- Protects and holds a robot's harness where it leaves a sheet-metal box for the tunnel in the robot's base.
- Opening: 250 × 84 mm with 4 mm corner radii, in 2 mm sheet. The tunnel behind it is 300 × 110 mm.
- Ten lines pass: three of 12 mm, four of 7 mm, and one each of 9, 11 and 16 mm.
- The harness is pulled in with its ends made up, so lines can't be threaded through closed holes.
- It must stay in place without tools or screws while the harness is tugged in service.
- Oil mist, dust and drips.
- 1,000 a year.

Cables chafe on a laser-cut edge, so the whole opening gets a soft lining. I mould it in NBR, which stands oil.

The body is 0.8 mm larger than the opening on every side and is held by its own squeeze. A rim 6 mm wide and 3 mm thick stops it on the box's inner face. On the tunnel side it runs parallel for 4 mm, through the sheet and a little beyond, then tapers at 12° to a depth of 12 mm, so it starts easily when pushed in from the box.

Each line has its own hole, 0.6 mm under the line's diameter, to grip it. A 2 mm slit runs from every hole to a long edge, so a finished cable is laid in sideways before the grommet is pressed home. The holes are spread over about 200 mm of the width, which leaves rubber between neighbours.

The part in build123d (millimetres):

```python
"""Box grommet. It lines the box's opening and holds the harness there; z = 0 lies on the sheet's inner face."""

import math
from build123d import *

SHEET = 2
BOX_OPENING = (250, 84)
RISERS = {"motor 1": (-16, 24, 12), "resolver 1": (-27, 12, 7), "motor 2": (0, -28, 12), "resolver 2": (18, -22, 7), "motor 3": (12, 26, 12), "resolver 3": (-2, 29, 7),
          "motor 4": (10, 10, 9), "resolver 4": (22, -2, 7), "tool": (-4, -4, 11), "air": (-24, -12, 16)}  # each line's place (x, y) in the upright tube that the harness climbs after the tunnel, and its diameter
FAN_OUT = 3.5
GROMMET = (6, 3, 12)
CABLE_GRIP = 0.6
SLIT = 2


def level(z, way=1, at=(0, 0)):
    """The plane at z through the point at = (x, y); it looks up (1) or down (-1)."""
    return Plane((*at, z), x_dir=(1, 0, 0), z_dir=(0, 0, way))


def belt(circles):
    """The outline that runs anticlockwise round circles (u, v, r), like a belt; a negative r is a hollow."""
    normals = [math.atan2(b[1] - a[1], b[0] - a[0]) - math.acos((a[2] - b[2]) / math.dist(a[:2], b[:2])) for a, b in zip(circles, circles[1:] + circles[:1])]
    rim = lambda circle, angle: Vector(circle[0] + circle[2] * math.cos(angle), circle[1] + circle[2] * math.sin(angle))
    edges = []
    for k, circle in enumerate(circles):
        before, after = normals[k - 1], normals[k]
        if circle[2]:
            turn = (after - before) % math.tau - math.tau * (circle[2] < 0)
            edges.append(Edge.make_three_point_arc(rim(circle, before), rim(circle, before + turn / 2), rim(circle, after)))
        edges.append(Edge.make_line(rim(circle, after), rim(circles[(k + 1) % len(circles)], after)))
    return Face(Wire(edges))


def outline(points):
    """The outline through corners (u, v) or (u, v, radius)."""
    points = [p for k, p in enumerate(points) if p[:2] != points[k - 1][:2]]
    if sum(a[0] * b[1] - b[0] * a[1] for a, b in zip(points, points[1:] + points[:1])) < 0:
        points = points[::-1]
    circles = []
    for before, corner, after in zip(points[-1:] + points, points, points[1:] + points[:1]):
        centre, radius = Vector(corner[:2]), corner[2] if len(corner) > 2 else 0
        if radius:
            a, b = (Vector(before[:2]) - centre).normalized(), (Vector(after[:2]) - centre).normalized()
            centre += (a + b).normalized() * (radius / math.sin(math.radians(a.get_angle(b)) / 2))
            radius = math.copysign(radius, b.cross(a).Z)
        circles.append((centre.X, centre.Y, radius))
    return belt(circles)


def oblong(u0, u1, v0, v1, radius=0):
    return outline([(u0, v0, radius), (u1, v0, radius), (u1, v1, radius), (u0, v1, radius)])


def cable_hole(name, u, v, slit_to=None):
    """A hole that grips a cable of the harness, with a slit to lay it in by."""
    hole = Pos(u, v) * Circle((RISERS[name][2] - CABLE_GRIP) / 2, mode=Mode.PRIVATE)
    if slit_to:
        (u0, u1), (v0, v1) = [(min(ends), max(ends)) if ends[0] != ends[1] else (ends[0] - SLIT / 2, ends[0] + SLIT / 2) for ends in zip((u, v), slit_to)]
        hole += oblong(u0, u1, v0, v1)
    return hole


GROMMET_LANES = {name: (FAN_OUT * y, -x) for name, (x, y, _) in RISERS.items()}
OPENING_RADIUS = 4

(rim, thickness, depth), (width, height) = GROMMET, BOX_OPENING
grown = lambda more: oblong(-width / 2 - more, width / 2 + more, -height / 2 - more, height / 2 + more, OPENING_RADIUS + more)
holes = [cable_hole(name, u, v, (u, math.copysign(height, v))) for name, (u, v) in GROMMET_LANES.items()]
with BuildPart() as grommet:
    extrude(grown(rim), -thickness)
    extrude(grown(0.8), 2 * SHEET)
    extrude(level(2 * SHEET) * grown(0.8), depth - 2 * SHEET, taper=12)
    extrude([hole.face() for hole in holes], depth + 1, both=True, mode=Mode.SUBTRACT)

result = grommet.part
```
